- Carries a short gear shaft across a robot's wrist. The same part serves in two places.
- Distances run outward along the shaft from the wrist's middle plane.
- Inside: two 6003 bearings (17 x 35 x 10) at 34 to 44 and 70 to 80. A 26 mm spacer on the shaft parts their inner rings.
- Place A: a 50 H7 bore in the wrist body, whose face lies at 58. Here the sleeve also carries the inner ring of a 6811 bearing (55 x 72 x 9) at 65 to 74, which steadies the swinging fork.
- Place B: a 50 H7 bore in the fork, opened to 56 mm between 57.5 and the fork's floor at 74.
- A mitre gear ends at 34; a spur gear starts at 84.
- Loads: up to 2.4 kN from each gear, and in place A up to 5 kN from the fork.
- Runs in grease. It must come out again for repair.
- 600 a year.

One turned part in C45 can do both jobs if each place stops it on a different shoulder. In the wrist body, the step from 50 to 55 mm lands on the face at 58. In the fork that step hangs free by 0.5 mm, and the 60 mm collar lands on the floor at 74.

The outside is 50.03 mm for a press fit. The 55 mm seat behind it is 0.012 mm oversize, tight for the 6811's inner ring, which rests against the collar.

Both 6003 seats are bored 0.03 mm over size. Pressing the sleeve in closes the inner one by part of that, and its bearing must still slide. The land between them is 25.9 mm long against the 26 mm spacer, so the outer rings are never clamped against each other.

The end is a 66 mm rim with a 2.5 mm neck under it. A puller hooks in there, which gets the sleeve out of a blind place without touching the bearings.

The model, in CadQuery:

```python
"""Bearing sleeve."""

import cadquery as cq

SLIP = 0.03
TIGHT = 0.012

TURN_MITRE_BACK = 34  # the apex is the origin
BEARINGS = {"6001": (12, 28, 8), "6201": (12, 32, 10), "6003": (17, 35, 10), "6903": (17, 30, 7), "6806": (30, 42, 7), "6006": (30, 55, 13),
            "6008": (40, 68, 15), "6810": (50, 65, 7), "6811": (55, 72, 9), "6915": (75, 105, 16)}  # bore, outside, width


def journal(name):
    return (BEARINGS[name][0] + TIGHT) / 2


def housing(name, play):
    return (BEARINGS[name][1] + play) / 2


HEAD_HALF = 58
SLEEVE_D = 50
SLEEVE_TIGHT = 0.03
GEAR_FLOOR = 74
SLEEVE_ENDS = (TURN_MITRE_BACK, GEAR_FLOOR + 6)
SLEEVE_SEATS, SLEEVE_BORE = ((SLEEVE_D + SLEEVE_TIGHT) / 2, journal("6811")), housing("6003", SLIP)
SLEEVE_LAND = (SLEEVE_ENDS[0] + 10.05, SLEEVE_ENDS[1] - 10.05)
BEARING_SLEEVE = [(SLEEVE_BORE, SLEEVE_ENDS[0]), (SLEEVE_SEATS[0], SLEEVE_ENDS[0]), (SLEEVE_SEATS[0], HEAD_HALF), (SLEEVE_SEATS[1], HEAD_HALF), (SLEEVE_SEATS[1], GEAR_FLOOR),
                  (30, GEAR_FLOOR), (30, GEAR_FLOOR + 2.5), (33, GEAR_FLOOR + 2.5), (33, SLEEVE_ENDS[1]),
                  (SLEEVE_BORE, SLEEVE_ENDS[1]), (SLEEVE_BORE, SLEEVE_LAND[1]), (15, SLEEVE_LAND[1]), (15, SLEEVE_LAND[0]), (SLEEVE_BORE, SLEEVE_LAND[0])]


def is_shoulder(edge):
    """The outer rim of the step at HEAD_HALF."""
    return (edge.geomType() == "CIRCLE" and abs(edge.radius() - SLEEVE_SEATS[1]) < 0.001
            and abs(edge.Center().z - HEAD_HALF) < 0.001)


def make_bearing_sleeve():
    return (
        cq.Workplane("XZ")
        .polyline(BEARING_SLEEVE).close()
        .revolve(360, (0, 0, 0), (0, 1, 0))
        .faces(">Z").edges("%CIRCLE").chamfer(0.5)
        .faces("<Z").edges("%CIRCLE").edges(cq.selectors.RadiusNthSelector(0)).chamfer(0.5)
        .faces("<Z").edges("%CIRCLE").edges(cq.selectors.RadiusNthSelector(-1)).chamfer(1)
        .edges().filter(is_shoulder).chamfer(0.5)
    )


result = make_bearing_sleeve()
```
